Between a shop robot's base and its body is an open slot, from 265 to 290 mm above the floor, in which a laser scanner sweeps. Cables, posts and cooling air pass through it behind the scanner, by equal openings in the plates below and above. We need the wall that hides and shields them. From the middle of the wheel axis, with x toward the shelf and y to the rear, the openings run from x −239 to 89 and y −134 to 204, with R30 corners. The scanner's head, 48 mm across, stands at x 0, y −240, and must not see reflections. An air filter's frame, 102 wide and 8 thick, slides in from the rear directly under the upper plate, centred at x −60, stops against the inside of the front wall at y −137, and clicks behind the rear wall with small barbs. Posts carry all load. 150 a year, indoors.

The wall is only 25 mm high but 1.3 m round, and it carries nothing but the push of a hand on the filter. A formed or moulded ring would need its own tool, so I take a strip of 3 mm ABS and bend it hot over a form at four corners. Black ABS left unpainted gives the scanner little to reflect.

Outside it measures 340 x 350 mm. It stands on the plates' rims 3 mm back from the openings, which leaves a ledge inside for glue. The front wall is at y −140, so the scanner's head has 76 mm of free space behind it.

In the rear wall a notch 102.4 wide and 8.4 deep, open at the top, lets the filter frame through with 0.2 mm at each side. The 16.6 mm of wall below it stays whole but for the strip's joint, a 1 mm gap, which I put there at the back. The barbs catch on the notch's inner edges.

CAD program (FreeCAD, mm):

```python
"""Neck. x and y run from the middle of the wheel axis; z = 0 is the lower plate's top, 265 above the floor."""

import FreeCAD as App
import Part
from FreeCAD import Vector

WALL = 3  # ABS covers, except the base top
BASE_L = 600
SKIRT_TOP = 260
BASE_TOP_T = 5
NECK_X, NECK_Y, NECK_R = (-245, 95), (-140, 210), 30
CEILING_Z = 290
FILTER, FILTER_FRAME_W, FILTER_PLAY = (88, 252, 8), 102, 0.2  # the mat and its frame slide out backward through the scanner's slot
UNIT_X = -60
SIDES = (-1, 1)
BASE_TOP = SKIRT_TOP + BASE_TOP_T
FILTER_Z = CEILING_Z - FILTER[2] - 2 * FILTER_PLAY  # underside


def block(x, y, z):
    """A box between two values on each axis."""
    (x0, x1), (y0, y1), (z0, z1) = x, y, z
    return Part.makeBox(x1 - x0, y1 - y0, z1 - z0, Vector(x0, y0, z0))


def rounded_block(x, y, z, r):
    """A block with its upright edges rounded."""
    box = block(x, y, z)
    return box.makeFillet(r, [e for e in box.Edges if abs(e.Vertexes[0].Z - e.Vertexes[1].Z) > 1e-6])


height = (0, CEILING_Z - BASE_TOP)
inner_x, inner_y = [(a + WALL, b - WALL) for a, b in (NECK_X, NECK_Y)]
joint = sum(NECK_X) / 2

neck = rounded_block(NECK_X, NECK_Y, height, NECK_R + WALL)
neck = neck.cut(rounded_block(inner_x, inner_y, height, NECK_R))
neck = neck.cut(block((joint - 0.5, joint + 0.5), (0, BASE_L), height))
neck = neck.cut(block([UNIT_X + s * (FILTER_FRAME_W / 2 + FILTER_PLAY) for s in SIDES], (0, BASE_L), (FILTER_Z - BASE_TOP, CEILING_Z)))  # for the filter

result = neck.removeSplitter()
Part.show(result)
```
